- Holds four AA cells, each up to 14.5 × 50.5 mm, in a toy. Cells go in from outside, through one end.
- Datum: centre of the open mouth; z inward along the cells, x across.
- Each cell has one contact spring, pushing with up to 7.5 N. Springs and contact strips need 3.5 to 4 mm of length beside the cell.
- Contacts at the inner end are thin strips with 1.5 mm holes that grip round studs. Two carry solder tabs, 6.4 mm wide, which must come out at the back.
- A door, 1.8 mm thick, closes the mouth. Its two screws at x = ±15.6 are 2.6 × 14 mm, with a thin shank on the first 7.5 mm. Their thread must leave the box before the screw is drawn fully back.
- The toy's shell traps the box between ribs: faces at z = 15.9, beyond x = ±19, stop it moving out, and a face at z = 56.0 stops it moving in. A 2.7 mm wide rib at each side, x = ±15.2 and beyond, keys the inner end.
- 100,000 a year.

Two by two is the most compact way to pack four cells, and it lets all of them load from one end.

- **Room:** 30.9 mm square at the mouth and 54.3 mm deep, narrowing slightly inward for draft. It still clears 14.5 mm cells at the bottom. The ABS side walls are 1.4 mm thick at the mouth, growing to 1.8 mm at the tabs and beyond; the end wall is 1.6 mm.
- **Door screws:** their bosses stand in the valleys between the cells, so they add little width. The holes are 2.9 mm wide for the first 5.7 mm and 2.1 mm beyond. The thread bites only deep inside and comes free early. Together the screws hold the door against 4 × 7.5 = 30 N.
- **Held in the toy:** two tabs start at z = 16 and reach x = ±22.1, behind the outer ribs. The closed end is at z = 55.9. That leaves 0.1 mm at each stop, without any screw. Grooves along the sides take the keying ribs.
- **Contacts:** the strips bite on 1.6 mm studs, and two slots let the solder tabs out.

The mould parts through the tabs and needs no slide.

CAD program (FreeCAD, mm):

```python
"""Battery box. Four AA cells lie two by two, and are loaded from the end."""

import math
import FreeCAD as App
import Part
from FreeCAD import Vector

THIN = 1.6
DRAFT = 0.7  # degrees
SLOPE = math.tan(math.radians(DRAFT))
PILOT = 2.1
CLEAR = 2.9


def polar(start, length, angle):
    return (start[0] + length * math.cos(math.radians(angle)), start[1] + length * math.sin(math.radians(angle)))


def bearing(a, b):
    return math.degrees(math.atan2(b[1] - a[1], b[0] - a[0]))


CELL_PITCH, CELL_L, CELL_GAP, BAY_W, BAY_BOSS = 14.6, 50.3, 2, 30.9, 15.6  # four AA cells
BAY_L, BAY_FLANGE, BAY_TAPER, DOOR_T = CELL_L + 2 * CELL_GAP, 16, 0.55, 1.8
SHANK_L = 7.5
STRIP = 0.25
STRIP_W = 6.4
PAD = 2.6
STUD = 1.6
STUD_AT = 2
BEND_R = 0.75


def peg(at, d, z0, z1, slope=SLOPE):
    """A round of diameter d at z0, widening toward z1 by slope."""
    if slope:
        return Part.makeCone(d / 2, d / 2 + slope * (z1 - z0), z1 - z0, Vector(*at, z0))
    return Part.makeCylinder(d / 2, z1 - z0, Vector(*at, z0))


def tapered(at, d, mouth, end):
    """A hole that narrows from its mouth, for draft."""
    return peg(at, d, mouth, end, -SLOPE)


def box(x0, x1, y0, y1, z0, z1):
    return Part.makeBox(x1 - x0, y1 - y0, z1 - z0, Vector(x0, y0, z0))


def belt(circles, by, z):
    """The outline that a belt takes round the circles (centre, radius), at height z."""
    reach = lambda c, angle: c[1] + c[0][0] * math.cos(angle) + c[0][1] * math.sin(angle)
    order = [max(circles, key=lambda c: reach(c, math.radians(k))) for k in range(360)]
    order = [c for k, c in enumerate(order) if c != order[k - 1]]
    turns = [bearing(a[0], b[0]) - math.degrees(math.acos((a[1] - b[1]) / math.dist(a[0], b[0]))) for a, b in zip(order, order[1:] + order[:1])]
    edges = []
    for k, (at, r) in enumerate(order):
        start, sweep, (after, r_after) = turns[k - 1], (turns[k] - turns[k - 1]) % 360, order[(k + 1) % len(order)]
        edges.append(Part.Arc(*(Vector(*polar(at, r + by, start + sweep * share), z) for share in (0, 0.5, 1))).toShape())
        edges.append(Part.LineSegment(Vector(*polar(at, r + by, turns[k]), z), Vector(*polar(after, r_after + by, turns[k]), z)).toShape())
    return Part.Wire(edges)


def narrowed(circles, by, z0, z1):
    """A solid with the belt's outline at z0, narrowing toward z1."""
    return Part.makeLoft([belt(circles, by, z0), belt(circles, by - narrowing * abs(z1 - z0), z1)], True, True)


CELL_AT = CELL_PITCH / 2
DOOR_SCREWS = [(-BAY_BOSS, 0), (BAY_BOSS, 0)]
END_STUDS = [(-CELL_AT, -STUD_AT), (CELL_AT, -STUD_AT)]
TAB_Y = PAD + BEND_R + STRIP - STUD_AT
STUD_H = 1.1

narrowing = BAY_TAPER / BAY_L
corner = BAY_W / 2 - 8
bay = [((x, y), 8) for x, y in ((corner, corner), (-corner, corner), (-corner, -corner), (corner, -corner))]

room = narrowed(bay, 0, 0, BAY_L)
room = room.cut([peg(at, 5.4, -1, BAY_L + 1, narrowing) for at in DOOR_SCREWS])
room = room.cut([peg(at, STUD, BAY_L - STUD_H, BAY_L + 1, 0) for at in (*END_STUDS, (-STUD_AT, CELL_AT), (STUD_AT, CELL_AT))])

ear_r = 1.1 + THIN
part = narrowed(bay, THIN, BAY_FLANGE, BAY_L + THIN).multiFuse([
    narrowed(bay, THIN, BAY_FLANGE, 0),
    *[peg(at, 2 * (ear_r - narrowing * BAY_FLANGE), 0, BAY_FLANGE, narrowing) for at in DOOR_SCREWS],
    box(-BAY_BOSS - 6.5, BAY_BOSS + 6.5, -5, 5, BAY_FLANGE, BAY_FLANGE + THIN),
]).removeSplitter()
for x, _ in DOOR_SCREWS:
    part = part.cut(narrowed([((x, 0), 1.6), ((1.5 * x, 0), 2.2)], 0, BAY_L + THIN, BAY_FLANGE + THIN))
part = part.cut(room)
part = part.cut([tapered(at, CLEAR, -0.5, SHANK_L - DOOR_T) for at in DOOR_SCREWS])
part = part.cut([tapered(at, PILOT, SHANK_L - DOOR_T - 0.5, BAY_FLANGE - 2) for at in DOOR_SCREWS])
part = part.cut([box(x - STRIP_W / 2 - 0.3, x + STRIP_W / 2 + 0.3, TAB_Y - 0.7, TAB_Y + 0.5, BAY_L - 1, BAY_L + 3) for x, _ in END_STUDS])

result = part.removeSplitter()
Part.show(result)
```
